Two short shafts per pool robot, 20,000 a year, run wet in chlorinated water. One carries the drive from a gear motor to a belt pulley. The other is driven by its belt and carries a sensor magnet.

Datum: inner face of the bearing pair, outward positive. Two 608 bearings, 8 × 22 × 7, fill 0 to 14 mm. The pulley's bore tapers from 8.34 mm at the bearings to 8.08 mm at the circlip. A 3 mm spring pin through the axis at 19.7 mm drives it, and a DIN 471 circlip for 8 mm keeps it on from 26.6 mm. The belt pulls 177 N at 23.3 mm.

The motor's 8 mm shaft ends in a tang 6 mm thick, from −11 to −4 mm, and gives up to 3 N m. None of the belt's pull may reach it. A fixed 16 mm bore surrounds this end as far as −0.5 mm, and a seal begins at −11.4 mm. The magnet is 12 × 6 × 6 mm.

Constant chlorinated water calls for 316 stainless. The shaft is turned from bar; a mill then cuts the slot and drills the pin hole.

The motor end is a fork, 15 mm across in the 16 mm bore. Its 6.1 mm slot takes the 6 mm tang loosely, so torque passes but belt pull does not. The same slot holds the magnet, and one shaft serves both places.

An 11 mm collar, 0.5 mm long, touches only the bearing's inner ring; the full fork would rub on its seal. The 8 mm journal runs through bearings and pulley to 29 mm. From the outer bearing's middle to the belt is 12.8 mm, so 177 N bends the shaft at 45 MPa, with 30 MPa of shear from 3 N m. The circlip's groove lies outboard of the pulley's bore, where no bending remains. At the pin hole, the smaller section raises the shear to about 44 MPa.

The model, in build123d:

```python
"""Pulley shaft. z = 0 is the shoulder for its two bearings. Its fork takes the gear motor's tang loosely, so that only torque passes, or holds the magnet"""

import math
from build123d import *

FINE_DRAFT = 0.6
SHAFT_D = 8
TANG = (6, 7)
FORK_D, FORK_L, FORK_W, COLLAR_D, COLLAR_L, PULLEY_SEAT, EDGE = 15, 10.5, 6.1, 11, 0.5, 29, 0.5  # pulley shaft
CROSS_PIN, CROSS_PIN_AT, CIRCLIP, CIRCLIP_AT = (3, 16, 0.6), 19.7, (7.6, 0.9, 0.8), 26.6  # ISO 8752 3 x 16; DIN 471 8: groove, its width, ring
CUT = Mode.SUBTRACT


def poly(points, r=0):
    """A polygon; a point's third number is its own corner radius."""
    corners, edges, ends = [Vector(*p[:2]) for p in points], [], []
    for k, (point, corner) in enumerate(zip(points, corners)):
        radius = point[2] if len(point) > 2 else r
        a, b = (corners[k - 1] - corner).normalized(), (corners[(k + 1) % len(corners)] - corner).normalized()
        half = math.acos(max(-1, min(a.dot(b), 1))) / 2
        reach = radius / math.tan(half)
        ends.append((corner + a * reach, corner + b * reach))
        if radius:
            edges.append(Edge.make_three_point_arc(ends[k][0], corner + (a + b).normalized() * (radius / math.sin(half) - radius), ends[k][1]))
    edges += [Edge.make_line(ends[k - 1][1], ends[k][0]) for k in range(len(ends))]
    face = Face(Wire(edges))
    return face if face.normal_at().Z > 0 else -face


def disc(u, v, d):
    return Face(Wire.make_circle(d / 2, Plane((u, v, 0))))


def prism(axis, outline, start, end, draft=0):
    """The outline drawn from start to end along the axis; draft narrows it on the way."""
    plane, way = {"x": (Plane.YZ, 1), "y": (Plane.XZ, -1), "z": (Plane.XY, 1)}[axis]
    run = Vector(0, 0, (end - start) * way)
    solid = Solid.extrude(outline, run)
    if draft:
        walls = [f for f in solid.faces() if abs(f.normal_at().Z) < 0.5]
        solid = solid.draft(walls, Plane((0, 0, 0), z_dir=run), draft)
    return solid.moved(plane.offset(start * way).location)


def pocket(axis, outline, start, end, draft=FINE_DRAFT):
    add(prism(axis, outline, start, end, draft), mode=CUT)


def pins(axis, places, d, start, end, draft=0):
    return [prism(axis, disc(*p, d), start, end, draft) for p in places]


def holes(axis, places, d, start, end, draft=0):
    add(pins(axis, places, d, start, end, draft), mode=CUT)


def turned(points, r=0):
    """A profile in (radius, z), revolved about z."""
    return Solid.revolve(poly(points, r).moved(Plane.XZ.location), 360, Axis.Z)


def mirrored(points):
    return points + [(-p[0], *p[1:]) for p in points[::-1]]


r, head, collar, (groove, width, _) = SHAFT_D / 2, FORK_D / 2, COLLAR_D / 2, CIRCLIP
fork = [(0, -FORK_L), (head - EDGE, -FORK_L), (head, EDGE - FORK_L), (head, -COLLAR_L - EDGE), (head - EDGE, -COLLAR_L)]
slot = [(FORK_W / 2 + EDGE, -FORK_L), (FORK_W / 2, EDGE - FORK_L), (FORK_W / 2, TANG[1] - FORK_L)]
with BuildPart() as shaft:
    add(turned([*fork, (collar, -COLLAR_L), (collar, 0), (r, 0), (r, PULLEY_SEAT - EDGE), (r - EDGE, PULLEY_SEAT), (0, PULLEY_SEAT)]))
    pocket("x", poly(mirrored(slot)), -FORK_D, FORK_D, 0)
    add(turned([(groove / 2, CIRCLIP_AT), (head, CIRCLIP_AT), (head, CIRCLIP_AT + width), (groove / 2, CIRCLIP_AT + width)]), mode=CUT)
    holes("x", [(0, CROSS_PIN_AT)], CROSS_PIN[0], -head, head)

result = shaft.part
```
